- Stiffens the corner between a post and the girder that meets its side, in a welded trestle that carries a stone saw's rail.
- Datum: the corner where the girder's level underside meets the post's upright inner face. Both faces are 160 wide and share one centre plane. The girder is two channels back to back, and the seam between them runs along that plane, unwelded.
- The brace's centre line meets the girder 139 from the datum and the post 240 below it, so it stands at 30° to the post.
- When the saw's bridge is driven hard against its stops, the brace sees about 17 kN along its length, in push or pull.
- It stands in spray and stone slurry, and water must not collect in it.
- 480 a year.

The load runs along the brace, so a straight strut between the two faces is enough. I use square tube, 60 × 60 × 6, in S235, because it welds readily to the structure. Its section is about 1230 mm², so 17 kN gives 14 MPa. On 160 wide faces it leaves 50 each side for the weld.

Each end is one saw cut. The girder end is cut 30° off square and the post end 60° off square, so both sit flat on their faces and can be welded all round. The centre line is 240 / cos 30° = 277 long.

The girder's seam crosses the tube's upper mouth and would let water creep in. Before the brace goes on, the seam must be welded shut over 100 where the brace will stand, and ground flush. Welding all round then closes the tube and keeps slurry out, but it also traps hot air. One 6 mm hole through a single wall lets that air escape while the last weld is made. It faces upward, so it must be plugged before painting.

CAD program (CadQuery, mm):

```python
"""Knee brace. The origin is where its centre line meets the girder, 139 from the datum; z runs down the brace to the post, and the -x side faces the corner."""

import math
import cadquery as cq

BRACE, BRACE_WALL, BRACE_R, BRACE_ANGLE = 60, 6, 9, 30
KNEE_BRACE_RISE = 240
VENT_D = 6


def box_section(w, h, wall, r, length, z):
    outer = cq.Workplane("XY", origin=(0, 0, z)).rect(w, h).extrude(length).edges("|Z").fillet(r)
    inner = (
        cq.Workplane("XY", origin=(0, 0, z))
        .rect(w - 2 * wall, h - 2 * wall)
        .extrude(length)
        .edges("|Z")
        .fillet(r - wall)
    )
    return outer.cut(inner)


def brace_length(rise):
    return rise / math.cos(math.radians(BRACE_ANGLE))


length = brace_length(KNEE_BRACE_RISE)
girder_cut = BRACE * math.tan(math.radians(BRACE_ANGLE))
post_cut = BRACE / math.tan(math.radians(BRACE_ANGLE))

# Side view of the brace between its two mitred ends
mitres = (
    cq.Workplane("XZ")
    .polyline([
        (-BRACE, girder_cut),
        (BRACE, -girder_cut),
        (BRACE, length + post_cut),
        (-BRACE, length - post_cut),
    ])
    .close()
    .extrude(BRACE, both=True)
)
vent = cq.Workplane("YZ", origin=(-BRACE / 2, 0, 120)).circle(VENT_D / 2).extrude(BRACE_WALL)

result = (
    box_section(BRACE, BRACE, BRACE_WALL, BRACE_R, length + 3 * BRACE, -BRACE)
    .intersect(mitres)
    .cut(vent)
)
```
